Real vans often carry one buffer with a rounded face in each pair. We want that on an H0 van, and the same part has to hold the end railing to the frame.

- It passes through two steel plates, 0.7 mm outside and 0.5 mm inside, with 1.5 mm holes, and must clamp them for good.
- Its centre is 9.6 mm from the van's centreline. A raised coupler swings out to 7.4 mm from the centreline, and the head must stay clear of it.
- It may project up to 6 mm from the outer plate. The couplers take the pushing, so buffers never meet in a train.
- Behind the inner plate there is room for a fastening 1 mm high.
- Dry indoor use, with some handling.
- 200,000 a year: one at each end of 100,000 vans.

If the buffer is its own rivet, no other fastener is needed. Cold heading C10C wire suits that: the tail is extruded, then the head is upset, with no chips, and the steel stays soft enough to rivet. Parts are tumbled and blackened.

The head is 4.3 mm across, so its edge stands 7.45 mm from the centreline, just outside the coupler's sweep. The 2.4 mm stem forms a shoulder that covers the 1.5 mm hole and bears on the outer plate. From there to the top of the dome is 4.5 mm. The dome rises 0.4 mm over a 3.8 mm circle.

The 1.4 mm tail runs through the 1.2 mm of plate and is upset to a head 2.2 mm across and 0.6 mm high. That takes 0.6 × (2.2/1.4)² = 1.5 mm of straight tail.

The part in CadQuery (millimetres):

```python
"""Domed buffer."""

import math

import cadquery as cq

FRAME_T = 0.5
BUFFER_D = 4.3
DOME_D = 3.8
DOME_H = 0.4
RAIL_T, BUFFER_L, BUFFER_T, STEM_D = 0.7, 4.5, 0.9, 2.4
RIVET_D = 1.4
RIVET_HEAD = (2.2, 0.6)


def rivet_tail(d, grip, head, riveted):
    """A shank from z = 0 through the grip, with its head upset, or still straight."""
    across_head, high = head if riveted else (d, head[1] * (head[0] / d) ** 2)
    shank = cq.Workplane("XY").circle(d / 2).extrude(grip)
    return shank.union(cq.Workplane("XY", origin=(0, 0, grip)).circle(across_head / 2).extrude(high))


riveted = True

grip, neck = RAIL_T + FRAME_T, BUFFER_L - BUFFER_T
shoulder = BUFFER_L - DOME_H
dome_r = ((DOME_D / 2) ** 2 + DOME_H ** 2) / (2 * DOME_H)
mid_x = DOME_D / 4
mid_z = BUFFER_L - dome_r + math.sqrt(dome_r ** 2 - mid_x ** 2)

buffer = (
    cq.Workplane("XZ")
    .polyline([(0, BUFFER_L), (0, 0), (STEM_D / 2, 0), (STEM_D / 2, neck), (BUFFER_D / 2, neck),
               (BUFFER_D / 2, shoulder), (DOME_D / 2, shoulder)])
    .threePointArc((mid_x, mid_z), (0, BUFFER_L))
    .close()
    .revolve(360, (0, 0, 0), (0, 1, 0))
)
buffer = (
    buffer.edges("%CIRCLE")
    .filter(lambda e: abs(e.Center().z - neck) < 0.01
            or (abs(e.Center().z - shoulder) < 0.01 and e.radius() > DOME_D / 2 + 0.1))
    .fillet(0.2)
)
tail = rivet_tail(RIVET_D, grip, RIVET_HEAD, riveted).rotate((0, 0, 0), (1, 0, 0), 180)

result = buffer.union(tail)
```
